- Joins a drone's leg to its skid, as one of a pair that closes round both tubes.
- Datum: the crossing of the two axes. The skid is an 18 mm aluminium tube that runs through. The leg is an 18 mm carbon tube, square to the skid, whose end stands 10 mm from the skid's axis.
- The skid has a 3.2 mm cross hole at the datum, square to both tubes, to stop it from turning or sliding. The leg has no hole here.
- A foam sleeve on the skid begins 29 mm from the datum. The ground is 16 mm below the skid's axis.
- A hard landing puts 130 N on the leg, which leans 19 degrees from upright.
- Mud, stones, pesticide. The operator replaces bent skids with hand tools.
- 4,800 pieces a year.

I split the joint in the plane of the two tubes and make both halves alike, so one mould serves all and there is no left or right to mix up. PA6-GF30 stands knocks and spray, and doesn't crush a carbon tube.

The skid lies in a seat 40 mm long, which ends 9 mm short of the foam. The leg's seat is 30 mm long, and its end stands on a small ledge, so a landing pushes on solid plastic and not on friction. The walls are about 3 mm thick.

Each half stops 0.5 mm short of the middle, so the pair has a 1 mm gap to clamp with. Two M3 screws sit in the webs between leg and skid, 16 mm out each way, close to both tubes. A third goes through a raised pad and the skid's cross hole and locks it.

All the holes run in the direction in which the mould opens, so nothing is drilled afterwards.

The part in CadQuery (millimetres):

```python
"""Tee half. Two of these clamp a leg to a skid; the skid runs along y."""

import cadquery as cq

LEG_D = 18
COLLAR_OD = 24
TEE_ARM, TEE_NECK, TEE_SCREW, TEE_GAP, TEE_BOSS, TEE_PAD = 20, 40, 16, 0.5, 5, 12.5


def across_x(half):
    """A right half and its mirror image."""
    return [*half, *[(-x, y) for x, y in reversed(half)]]


def spin(profile, plane):
    """Revolves (diameter, distance along the axis) pairs about the plane's y axis."""
    points = [(d / 2, h) for d, h in profile]
    return cq.Workplane(plane).polyline(points).close().revolve(360, (0, 0), (0, 1))


collar = spin([(0, -TEE_ARM), (LEG_D, -TEE_ARM), (COLLAR_OD, 1 - TEE_ARM), (COLLAR_OD, TEE_ARM - 1), (LEG_D, TEE_ARM), (0, TEE_ARM)], "XY")
neck = spin([(0, 0), (COLLAR_OD - 0.6, 0), (COLLAR_OD - 0.6, TEE_NECK - 1), (LEG_D, TEE_NECK), (0, TEE_NECK)], "XZ")

points = across_x([(TEE_ARM - 1.5, 4), (TEE_SCREW + 5.5, TEE_SCREW + 4), (8, TEE_NECK - 8)])
flange = cq.Sketch().polygon([*points, points[0]]).vertices().fillet(3)
boss = cq.Workplane("YZ").placeSketch(flange).extrude(TEE_BOSS, taper=2)

pad = (
    cq.Workplane("XY")
    .polyline([(0, 0), (TEE_PAD, 0), (TEE_PAD, 8 / 2), (0, 9 / 2)])
    .close()
    .revolve(360, (0, 0), (1, 0))
)

front = cq.Workplane("YZ", origin=(TEE_GAP, 0, 0)).rect(4 * TEE_ARM, 4 * TEE_NECK).extrude(2 * TEE_PAD)

tee = (
    collar.union(neck)
    .union(boss)
    .union(pad)
    .intersect(front)
    .cut(cq.Workplane("XZ").circle(LEG_D / 2).extrude(2 * TEE_ARM, both=True))
    .cut(cq.Workplane("XY", origin=(0, 0, LEG_D / 2 + 1)).circle(LEG_D / 2).extrude(TEE_NECK))
    .cut(cq.Workplane("XY").circle((LEG_D - 3) / 2).extrude(TEE_NECK))
    .cut(
        cq.Workplane("YZ")
        .pushPoints([(TEE_SCREW, TEE_SCREW), (-TEE_SCREW, TEE_SCREW)])
        .circle(3.4 / 2)
        .extrude(2 * TEE_BOSS)
    )
    .cut(cq.Workplane("YZ").circle(3.2 / 2).extrude(TEE_PAD))
)

result = tee
```
